- Carries two small wheels that run inside a slotted rail, with a carriage hanging between them.
- Datum: the axle's middle, which sits in an 8 mm reamed hole in a 4 mm thick hanger.
- To each side, in order: a 4 mm spacer, a 608 bearing (8 mm bore, 7 mm wide), then a standard circlip for an 8 mm shaft.
- Rail: slot 16 mm wide below, 45 mm of room across at the axle's height.
- Load: 170 N, all on one wheel at worst.
- If a wheel breaks, the carriage must not fall through the slot.
- The axle stands still; the wheels turn. Damp air, no upkeep.
- 40 a year.

The bearings fix the diameter at 8 mm; it is turned to 7.99, so they slide on by hand. Strength follows easily. One wheel's 170 N acts 7.5 mm from the hanger's face: 170 × 7.5 / 50 mm³ = 25 MPa.

Hanger, spacer and bearing add up to 13 mm on each side, so the circlip grooves begin there. They are 7.6 mm across and 0.9 mm wide, which gives the 0.8 mm ring 0.1 mm of play. Both are cut in one chucking, which keeps their distance true.

The axle is 30 mm long. That leaves 1.1 mm of shoulder outside each groove, and it is nearly twice the slot's width. With a wheel gone, the axle still spans the slot and catches the carriage. Free-cutting 303 stainless suits turned parts in damp air. The ends have 0.3 mm chamfers to start the bearings.

CAD program (FreeCAD, mm):

```python
"""Load axle. It is wider than the rail's slot, so it catches the carriage should a wheel break."""

import FreeCAD as App
import Part
from FreeCAD import Vector

SIDES = (-1, 1)
SLIP = 0.01
B608 = (8, 22, 7)
CIRCLIP = {8: (7.6, 0.8), 10: (9.6, 1), 15: (14.3, 1)}  # DIN 471: groove diameter, ring thickness
CIRCLIP_PLAY = 0.1
HANGER_T = 4
SPACER_L = 4
AXLE_L = 30
LOAD_Y = HANGER_T / 2 + SPACER_L


def disc(d, z0, z1):
    return Part.makeCylinder(d / 2, abs(z1 - z0), Vector(0, 0, min(z0, z1)))


def ease(part, size, *rings):
    """Chamfers the round edges named by diameter and height."""
    circles = [e for e in part.Edges if isinstance(e.Curve, Part.Circle)]
    return part.makeChamfer(size, [e for e in circles if any(abs(2 * e.Curve.Radius - d) < 1e-3 and abs(e.Curve.Center.z - z) < 1e-3 for d, z in rings)])


def circlip_groove(d, z, way=1):
    """A DIN 471 groove that opens from z along way."""
    end = z + way * (CIRCLIP[d][1] + CIRCLIP_PLAY)
    return disc(2 * d, z, end).cut(disc(CIRCLIP[d][0], z, end))


d = B608[0] - SLIP
axle = disc(d, -AXLE_L / 2, AXLE_L / 2)
axle = ease(axle, 0.3, (d, -AXLE_L / 2), (d, AXLE_L / 2))
for s in SIDES:
    axle = axle.cut(circlip_groove(B608[0], s * (LOAD_Y + B608[2]), s))

result = axle
Part.show(result)
```
